- Stands a robot arm that carries 5 kg on a bench, holds the drive of its vertical axis and houses the controller.
- Datum: bench face and vertical axis.
- Bench pad: 120 mm square, four M6 on an 80 mm square, two 5 mm dowels 97 mm apart on a centre line.
- Drive: 60 mm across, lowered in from above. Six lugs, one 6 mm and five 5 mm wide, 3.5 mm deep, end level with the mouth at 109 mm; its tail reaches down to 47 mm. Eleven radial M2.5 threads lie 3.3 mm below the mouth, under a 5 mm spring band.
- The turning link above is 67 mm across.
- Two 68 mm circuit boards enter from below on an 89 × 3 mm cover with four screws on a 78 mm circle.
- Socket panel: 46 × 66 mm, centred 48 mm out and 49 mm up, leaning back 7°, held by four M3 screws on 38 × 56 mm.
- Peak load: 70 N m tilting and 70 N m twisting.
- Indoors, wiped down; 1,000 a year, no hardened dies.

The shape is a hollow column with a foot and a box on its side, so I investment cast it in A356, heat treat it to T6 and machine only the faces that mate. Milling from solid would waste most of the block.

The boards need a 72 mm opening, the drive only 60 mm. The column therefore tapers from 84 mm at the foot to 67 mm at the top, with cast walls of about 3.5 mm or more. Its mouth is bored to 60 mm and notched for the six lugs; one notch is a close 6 mm fit and takes torque together with the radial screws.

Under the band's groove 3 mm of wall remains. There, 70 N m of tilt gives about 8 MPa, or 14 with the screw holes and notches taken off, so tilting is no concern. Twisting is, at the 6 mm notch: 70 / 0.032 = 2,200 N on its 11 mm² flank would be 200 MPa, about the yield of A356-T6. The eleven radial screws, drawn tight into their countersinks, can share it at 200 N each, so none may be left out or loose.

The foot is 107 mm square and 8 mm thick. Tilting loads a pair of M6 screws with 70 / 0.08 / 2 = 440 N each. A 3.2 mm recess takes the cover, so nothing stands below the bench face.

CAD program (FreeCAD, mm):

```python
"""Base."""

import math
import FreeCAD as App
import Part
from FreeCAD import Vector

BASE_HEIGHT = 109
SEAM = 0.5
ARM_R = 33.5
BAND_WIDTH, BAND_THICK, BAND_GROOVE = 5, 0.5, 5.3  # the seam ring that hides the radial screws
BAND_LIP = 0.8  # keeps it on the link's end
RADIAL_SCREW_SETBACK, HEAD_SUNK = BAND_LIP + BAND_WIDTH / 2, 0.1  # from the link's end, and under the seam ring
RIM_EDGE = 0.2  # the break on both sides of a seam, which leaves the lip 0.6 of land
CORE_PRINT = 12  # how far the hollow runs on past each mouth
PITCH = {3: 0.5}
CLEARANCE = {2.5: 2.9, 6: 6.6}  # ISO 273, medium
TORX_HEAD, HEAD_PLAY = {2.5: (4.7, 0.4)}, 0.2  # ISO 14581: head and its rim; its play in the countersink
EDGE = 0.3  # lead-in chamfer, and edge break
NOTCH_WIDTHS, LUG_HIGH = (6, *[5.5] * 5), 3.5  # for a drive's shoulder; the first lug is its key as well
BOARD_THICK = 1.6
BRIDGE_THICK = 0.8
CAST_ROOT = 0.6

# The arm's drive
ARM_OD = 60  # circular spline, bearing and housings
ARM_BOLTS = 12
ARM_Z_BOARD = -52
ARM_RADIAL_SCREW = 2.5
FIRST_NOTCH = 180 / ARM_BOLTS  # between the radial screws

FOOT_WIDTH, FOOT_CORNER, FOOT_THICK, COLUMN_FOOT_R, COLUMN_TAPER_TOP = 107, 20, 8, 42, 100
FOOT_HOLES, FOOT_DOWELS, FOOT_DOWEL_D = 80, 97, 5
FOOT_ROUND, FOOT_EDGE = 1, 0.5  # its cast upper edge and its milled lower one
BOX_WIDTH, BOX_HEIGHT, BOX_CORNER, BOX_FRONT, BOX_MIDDLE, BOX_LEAN = 46, 66, 4, 48, 49, 7
WINDOW, PANEL_THICK, PANEL_SCREWS = (32, 58, 6), 2, (38, 56)
OPENING_R, COVER_D, COVER_THICK, COVER_SEAT, COVER_CIRCLE = 36, 89, 3, 3.2, 78
BASE_SCREW = 8

X, Y, Z = Vector(1, 0, 0), Vector(0, 1, 0), Vector(0, 0, 1)
PANEL = App.Placement(Vector(BOX_FRONT, 0, BOX_MIDDLE), App.Rotation(Y, 90 - BOX_LEAN) * App.Rotation(Z, 90))
OVER = App.Placement(Vector(), App.Rotation(X, 180))


def turned(*corners):
    """A turned piece from the corners (diameter, z) of its half section."""
    points = [Vector(d / 2, 0, z) for d, z in corners]
    return Part.Face(Part.makePolygon(points + points[:1])).revolve(Vector(), Z, 360)


def rounded_block(width, height, corner, z0, z1):
    """A block centred on the Z axis, with its upright edges rounded."""
    block = Part.makeBox(width, height, z1 - z0, Vector(-width / 2, -height / 2, z0))
    upright = [e for e in block.Edges if abs(e.Vertexes[0].Z - e.Vertexes[1].Z) > 0.01]
    return block.makeFillet(corner, upright)


def placed(shape, place):
    return shape.transformed(place.toMatrix())


def circle_edges(shape, radius, z):
    return [e for e in shape.Edges if isinstance(e.Curve, Part.Circle)
            and abs(e.Curve.Radius - radius) < 0.01 and abs(e.Curve.Center.z - z) < 0.01]


def circle_of(diameter, count, z=0, start=0):
    """Places on a bolt circle, facing +Z."""
    turns = [App.Rotation(Z, start + 360 * k / count) for k in range(count)]
    return [App.Placement(turn.multVec(Vector(diameter / 2, 0, z)), turn) for turn in turns]


def radial_places(diameter, end=0):
    """The radial screws under a seam ring, facing outward: between the through bolts, with the place on +X left out."""
    outward = App.Placement(Vector(), App.Rotation(Y, 90))
    return [place * outward for place in circle_of(diameter, ARM_BOLTS, end - RADIAL_SCREW_SETBACK)[1:]]


def tapped_hole(thread, engaged):
    """A blind tapped hole down from z = 0, for a screw that goes in so far."""
    core = thread - PITCH[thread]
    tapped = engaged + 1.5 * PITCH[thread] + 0.05
    drilled = tapped + 2 * PITCH[thread]
    return turned((0, 0), (thread, 0), (thread, -tapped), (core, -tapped), (core, -drilled), (0, -drilled - 0.18 * core))


def seat_cut():
    """What is machined out of a link that holds a drive: its bore, its rim, the seam ring's groove, the lugs' notches and the radial holes."""
    groove = 2 * (ARM_R - BAND_THICK)
    depth = BOARD_THICK + 0.4 - ARM_Z_BOARD + BRIDGE_THICK
    bore = turned((0, EDGE), (ARM_OD + 4 * EDGE, EDGE), (ARM_OD, -EDGE), (ARM_OD, -depth), (0, -depth))
    outside = 2 * (ARM_R + RIM_EDGE)
    rim = turned((2 * ARM_R - 4 * RIM_EDGE, RIM_EDGE), (outside, RIM_EDGE), (outside, -2 * RIM_EDGE))
    band = turned((groove, -BAND_LIP - BAND_GROOVE), (2 * ARM_R + 2, -BAND_LIP - BAND_GROOVE),
                  (2 * ARM_R + 2, -BAND_LIP), (groove, -BAND_LIP))
    # their seams lie in the first notch, which keeps each stretch of the rim whole
    cuts = [piece.rotated(Vector(), Z, FIRST_NOTCH) for piece in (bore, rim, band)]
    for k, width in enumerate(NOTCH_WIDTHS):
        notch = Part.makeBox(ARM_R - ARM_OD / 2 + 3, width, 2 * LUG_HIGH, Vector(ARM_OD / 2 - 1, -width / 2, -LUG_HIGH))
        cuts.append(notch.rotated(Vector(), Z, FIRST_NOTCH + 360 * k / len(NOTCH_WIDTHS)))
    hole = torx_hole(ARM_RADIAL_SCREW, ARM_R - ARM_OD / 2)
    cuts += [placed(hole, place) for place in radial_places(groove - 2 * HEAD_SUNK)]
    return cuts


def torx_hole(thread, depth):
    """For a screw whose top lies at z = 0."""
    (head, rim), hole = TORX_HEAD[thread], CLEARANCE[thread]
    return turned((0, 0.2), (head + HEAD_PLAY, 0.2), (head + HEAD_PLAY, HEAD_PLAY / 2 - rim), (hole, (hole - head) / 2 - rim),
                  (hole, -depth), (0, -depth))


def on_taper(vertex):
    """Whether a vertex lies on the column's taper."""
    rise = (vertex.Z - FOOT_THICK) / (COLUMN_TAPER_TOP - FOOT_THICK)
    return abs(math.hypot(vertex.X, vertex.Y) - COLUMN_FOOT_R - rise * (ARM_R - COLUMN_FOOT_R)) < 0.01


def base_body():
    """Foot, column and connector box."""
    body = rounded_block(FOOT_WIDTH, FOOT_WIDTH, FOOT_CORNER, 0, FOOT_THICK)
    body = body.makeFillet(FOOT_ROUND, [e for e in body.Edges if e.CenterOfMass.z > FOOT_THICK - 0.01])
    taper = Part.makeCone(COLUMN_FOOT_R, ARM_R, COLUMN_TAPER_TOP - FOOT_THICK, Vector(0, 0, FOOT_THICK))
    top = Part.makeCylinder(ARM_R, BASE_HEIGHT - COLUMN_TAPER_TOP, Vector(0, 0, COLUMN_TAPER_TOP))
    body = body.fuse(taper).fuse(top.rotated(Vector(), Z, FIRST_NOTCH))
    body = body.makeFillet(1.5, circle_edges(body, COLUMN_FOOT_R, FOOT_THICK))
    box = rounded_block(BOX_WIDTH, BOX_HEIGHT, BOX_CORNER, -0.6 * BOX_FRONT, 0)
    body = body.fuse(placed(box, PANEL))
    # where the box meets the column
    root = [e for e in body.Edges if e.BoundBox.ZMin > FOOT_THICK + 2 and e.BoundBox.ZMax < COLUMN_TAPER_TOP - 10
            and all(on_taper(v) for v in e.Vertexes)]
    return body.makeFillet(CAST_ROOT, root)


def base_room():
    """It narrows to a land that guides the drive's whole motor housing."""
    room = turned((0, -CORE_PRINT), (2 * OPENING_R, -CORE_PRINT), (2 * OPENING_R, 11), (76, 14), (65, 69), (ARM_OD - 2, 75),
                  (ARM_OD - 2, BASE_HEIGHT + CORE_PRINT), (0, BASE_HEIGHT + CORE_PRINT))
    window = rounded_block(*WINDOW, -0.6 * BOX_FRONT, CORE_PRINT)
    return [room, placed(window, PANEL)]


def panel_screw_places():
    return [App.Placement(Vector(x * PANEL_SCREWS[0] / 2, y * PANEL_SCREWS[1] / 2, 0), App.Rotation())
            for x in (-1, 1) for y in (-1, 1)]


def cover_screw_places(z):
    return [place * OVER for place in circle_of(COVER_CIRCLE, 4, z, 45)]


base = base_body()
for piece in base_room():
    base = base.cut(piece)
for piece in seat_cut():
    base = base.cut(piece.translated(Vector(0, 0, BASE_HEIGHT)))
base = base.cut(Part.makeCylinder(COVER_D / 2 + SEAM, COVER_SEAT))

underside = min(base.Faces, key=lambda f: f.CenterOfMass.z)
base = base.makeChamfer(FOOT_EDGE, underside.OuterWire.Edges)
base = base.makeChamfer(EDGE, circle_edges(base, COVER_D / 2 + SEAM, 0) + circle_edges(base, OPENING_R, COVER_SEAT))
facing = PANEL.Rotation.multVec(Z)
base = base.makeChamfer(EDGE, [e for e in base.Edges if e.CenterOfMass.z > FOOT_THICK + 2
                               and all(abs((v.Point - PANEL.Base).dot(facing)) < 0.001 for v in e.Vertexes)])

for x in (-1, 1):
    for y in (-1, 1):
        base = base.cut(Part.makeCylinder(CLEARANCE[6] / 2, FOOT_THICK, Vector(x * FOOT_HOLES / 2, y * FOOT_HOLES / 2, 0)))
for y in (-1, 1):
    base = base.cut(Part.makeCylinder(FOOT_DOWEL_D / 2, FOOT_THICK, Vector(0, y * FOOT_DOWELS / 2, 0)))
for place in cover_screw_places(COVER_SEAT):
    base = base.cut(placed(tapped_hole(3, BASE_SCREW - COVER_THICK), place))
for place in panel_screw_places():
    base = base.cut(placed(tapped_hole(3, BASE_SCREW - PANEL_THICK), PANEL * place))

result = base
Part.show(result)
```
